We set the zero of a robot's turning base with a flat key, 6 mm wide, dropped into two slots that line up. One slot is in the turning part. Design the fixed piece that holds the other.

Heights are from the floor, distances from the turning axis.
- Fixed base: flat vertical face at 100 mm, from height 126 to 165. Under it, at height 126, a level milled ledge stands out to 108 mm in the middle and runs out to nothing 40 mm either side. Two M8 threads, 12 deep, 25 mm either side of centre at height 146. A Ø6 pin between them stands out 8 mm.
- Turning ring: radius 106 mm, height 185 to 195.
- Turning slot: upright, 6 wide and 3 deep, in a face at 111 mm that starts at height 198.
- A lug sweeps over the place from height 196 upward.

The only load is the key, pushed by hand. Dry shop with spatter. 300 a year.

The slot has to come up close under the turning face, yet the block bolts on well below it and a ring turns between. So the block is a plate that stands up past the ring, milled from mild steel flat bar.

It is 24 mm thick and reaches from height 127 to 191, which leaves 5 mm under the sweeping lug. Above height 166 the back is cut away to 110 mm from the axis, so the ring passes with 4 mm to spare and a 14 mm tongue remains.

The 6 mm slot is open at the top and 7 mm deep to the middle of its round bottom, so a square-ended key goes 4 mm in. The tongue tapers from 76 to 26 mm wide, which still leaves about 9 mm of steel on each side of the key. The Ø6 pin locates the block and the two M8 screws clamp it; one pin can't stop it tilting, so it is set square before they are tightened. Their heads are sunk 12 mm, so nothing stands out.

The bottom edge stays 1 mm above the base's ledge. With both at height 126, a few tenths of error would make them clash and keep the block off its pin. The 1 mm gap is made the same under both screws with feelers, which sets the block square; further out the ledge is too narrow to measure from.

The model, in build123d:

```python
"""Tall block."""

import math
from build123d import *

def grid(wide, high, centre=(0, 0)):
    return [(centre[0] + u * wide / 2, centre[1] + v * high / 2) for u, v in ((-1, -1), (1, -1), (1, 1), (-1, 1))]


GAUGE_SLOT = (6, 3)  # one flat key drops into both slots of an axis at its zero: width and depth
CLEAR = {3: 3.4, 4: 4.5, 5: 5.5, 6: 6.6, 8: 9, 10: 11}
DOWEL_L = {4: 12, 6: 16, 8: 24, 10: 20}  # half of it in each piece
BASE_TOP = 165
BLOCK_SEAT, BLOCK_FACE, BLOCK_W, BLOCK_Z = 100, 124, 76, (126, 164)
BLOCK_HOLES = [(-25, 146), (25, 146)]
BLOCK_TALL, BLOCK_RELIEF, BLOCK_SHOULDER, BLOCK_TIP = 191, 110, 170, 26
BLOCK_DOWEL, BLOCK_DOWEL_D = (0, 146), 6
BLOCK_GAP = 1  # over the base's ledge, so that the pin alone fixes the height; feelers in it set the block square
CENTRE = ((0, 0),)
CUT = Mode.SUBTRACT
WAYS = {"X": Vector(1, 0, 0), "Y": Vector(0, 1, 0), "Z": Vector(0, 0, 1)}


def level(axis, height):
    """The sketch plane across an axis."""
    return {"X": Plane.YZ.offset(height), "Y": Plane.XZ.offset(-height), "Z": Plane.XY.offset(height)}[axis]


def facing(axis, height, way=1, at=(0, 0)):
    """The place on a face whose z points that way along the axis."""
    plane = level(axis, height)
    return Plane(plane.from_local_coords(at), x_dir=plane.x_dir, z_dir=WAYS[axis] * way).location


def outline(corners):
    """A sketch through corners (u, v) or (u, v, radius)."""
    with BuildSketch() as sketch:
        points = [c[:2] for c in corners]
        anticlockwise = sum(a[0] * b[1] - a[1] * b[0] for a, b in zip(points, points[1:] + points[:1])) > 0
        add(Face(Wire.make_polygon(points if anticlockwise else points[::-1])))
        for u, v, radius in (c for c in corners if len(c) > 2):
            fillet(sketch.vertices().sort_by_distance((u, v, 0))[0], radius)
    return sketch.sketch


def oblong(wide, high, radius=0, centre=(0, 0)):
    return outline([(*c, radius) if radius else c for c in grid(wide, high, centre)])


def between(u, v, radius=0):
    """A rectangle from u[0] to u[1] and v[0] to v[1]."""
    return oblong(abs(u[1] - u[0]), abs(v[1] - v[0]), radius, (sum(u) / 2, sum(v) / 2))


def slot(a, b, wide):
    with BuildSketch() as sketch:
        SlotCenterPoint(((a[0] + b[0]) / 2, (a[1] + b[1]) / 2), b, wide)
    return sketch.sketch


def prisms(sketch, start, end, axis, draft):
    plane = level(axis, start)
    solids = [Solid.extrude_taper(face, (0, 0, abs(end - start)), draft) if draft else Solid.extrude(face, (0, 0, abs(end - start))) for face in sketch.faces()]
    forward = (end - start) * plane.z_dir.dot(WAYS[axis]) > 0
    return [(solid if forward else solid.mirror(Plane.XY)).moved(plane.location) for solid in solids]


def slab(sketch, start, end, axis="Z", draft=0, mode=Mode.ADD):
    """Extrudes a sketch from start to end; with draft it narrows on the way."""
    add(prisms(sketch, start, end, axis, draft), mode=mode)


def turned(profile, axis="Z", at=CENTRE, mode=Mode.ADD):
    """Revolves a closed profile of (diameter, height) or (diameter, height, radius) at each place."""
    half = outline([(d / 2, *rest) for d, *rest in profile])
    solid = Solid.revolve(half.face().moved(Plane.XZ.location), 360, Axis.Z)
    add([solid.moved(facing(axis, 0, 1, place)) for place in at], mode=mode)


def disc(d, start, end, axis="Z", at=CENTRE, mode=Mode.ADD, draft=0):
    far = d - 2 * abs(end - start) * math.tan(math.radians(draft))
    turned([(0, start), (d, start), (far, end), (0, end)], axis, at, mode)


def holes(d, start, end, axis="Z", at=CENTRE):
    disc(d, start, end, axis, at, CUT)


def dowel_hole(d, face, way, axis, at):
    holes(d, face, face + way * (DOWEL_L[d] / 2 + 1), axis, [at])


def block_outline(top):
    upper = [(BLOCK_W / 2, BLOCK_SHOULDER, 3), (BLOCK_TIP / 2, top, 3)] if top > BLOCK_SHOULDER else [(BLOCK_W / 2, top, 3)]
    half = [(BLOCK_W / 2, BLOCK_Z[0] + BLOCK_GAP, 3), *upper]
    return half + [(-x, z, radius) for x, z, radius in half[::-1]]


BLOCK_SINK, BLOCK_SLOT = BLOCK_SEAT + 12, ((0, BLOCK_TALL + 5), (0, BLOCK_TALL - 4))


def side_block(top):
    with BuildPart() as block:
        slab(outline(block_outline(top)), BLOCK_SEAT, BLOCK_FACE, "Y")
        holes(CLEAR[8], BLOCK_SEAT, BLOCK_FACE, "Y", BLOCK_HOLES)
        holes(14, BLOCK_SINK, BLOCK_FACE, "Y", BLOCK_HOLES)
        dowel_hole(BLOCK_DOWEL_D, BLOCK_SEAT, 1, "Y", BLOCK_DOWEL)
    return block.part


with BuildPart() as block:
    add(side_block(BLOCK_TALL))
    slab(between((-BLOCK_W, BLOCK_W), (BASE_TOP + 1, BLOCK_TALL)), BLOCK_SEAT, BLOCK_RELIEF, "Y", mode=CUT)  # clears the turning ring
    slab(slot(*BLOCK_SLOT, GAUGE_SLOT[0]), BLOCK_SEAT, BLOCK_FACE, "Y", mode=CUT)

result = block.part
```
